A humanoid's arm swings fore and aft on one servo and sideways on a second, and this part carries the second on the first. From the sideways axis, the first servo's horn face is 38 mm inboard, 34 mm across, with a 12 mm pilot and eight M2.5 threads on a 28 mm circle, and gives 12 N m at peak; the second servo has a horn at each end, 52 mm over the faces, with 8 mm pilots and M2.5 threads on a 16 mm circle, and gives 6 N m. Each arm weighs about 0.8 kg and carries 0.2 kg; it swings from 5° inward to 100° outward about a servo nose of 17 mm radius, its own covers begin 25 mm below the axis on the inboard side, and 40 of these are needed a year.

Two horns back to back and a third at right angles call for a U, folded from 2 mm aluminium 5052-H32.

The web seats on the inboard horn with a 12.1 mm pilot hole and eight screws: 12 N m at 14 mm radius is 107 N each. The legs are 52.4 mm apart inside, 0.2 mm a side over the horns. Four screws in each leg share the 6 N m at 8 mm radius, 94 N each.

The part is 40 mm wide, so it ends 20 mm below the axis, above the arm's covers. The legs finish in a full round. The web's inner face is 36 mm from the axis and leaves 19 mm in front of the servo's nose for the pilot and screw heads.

The bends have a 4.6 mm inside radius, which gives the press brake room to form each in two strokes.

The model, in CadQuery:

```python
"""Shoulder fork. Origin on the sideways axis, midway between its two horns; that axis is x, z points outboard, and y is upright when the arm hangs."""

import cadquery as cq

SHEET = 2
M25_CLEAR = 2.7
PILOT_PLAY = 0.1
FORK_PLAY = 0.2  # a side
SHOULDER_X = 124
LEG_HORN_Z = 30
LEG_RING_R = 14
LEG_PILOT_D = 12
LEG_FLANGE_Z = 23
ARM_HORN_Z = 26
SMALL_RING_R = 8
SMALL_PILOT_D = 8
WALL_X = 79
SHOULDER_MID = WALL_X - LEG_FLANGE_Z
SHOULDER_FORK, SHOULDER_FORK_R = SHOULDER_X - SHOULDER_MID - LEG_HORN_Z, 20
SHOULDER_BEND = 4.6  # room for two strokes of the brake


def leg_horn_holes(plane):
    return (
        plane.circle((LEG_PILOT_D + PILOT_PLAY) / 2)
        .polarArray(LEG_RING_R, 22.5, 360, 8)
        .circle(M25_CLEAR / 2)
    )


def small_horn_holes(plane):
    return (
        plane.circle((SMALL_PILOT_D + PILOT_PLAY) / 2)
        .polarArray(SMALL_RING_R, 0, 360, 8)
        .circle(M25_CLEAR / 2)
    )


def horn_fork(horn_z, base, radius, bend=SHEET):
    """A channel over both horns of a servo whose axis is x; its web's outer face is at z = base."""
    out = horn_z + FORK_PLAY + SHEET
    inside = (
        cq.Workplane("XY", origin=(0, 0, base + SHEET))
        .box(2 * (out - SHEET), 3 * radius, radius - base, centered=(True, True, False))
        .faces("<Z")
        .edges("|Y")
        .fillet(bend)
    )
    return (
        cq.Workplane("YZ")
        .moveTo(-radius, base)
        .lineTo(radius, base)
        .lineTo(radius, 0)
        .threePointArc((0, radius), (-radius, 0))
        .close()
        .extrude(out, both=True)
        .faces("<Z")
        .edges("|Y")
        .fillet(bend + SHEET)
        .cut(inside)
        .cut(small_horn_holes(cq.Workplane("YZ")).extrude(out, both=True))
    )


def make_shoulder_fork():
    web = cq.Workplane("XY", origin=(0, 0, -SHOULDER_FORK))
    return horn_fork(ARM_HORN_Z, -SHOULDER_FORK, SHOULDER_FORK_R, SHOULDER_BEND).cut(
        leg_horn_holes(web).extrude(SHEET)
    )


result = make_shoulder_fork()
```
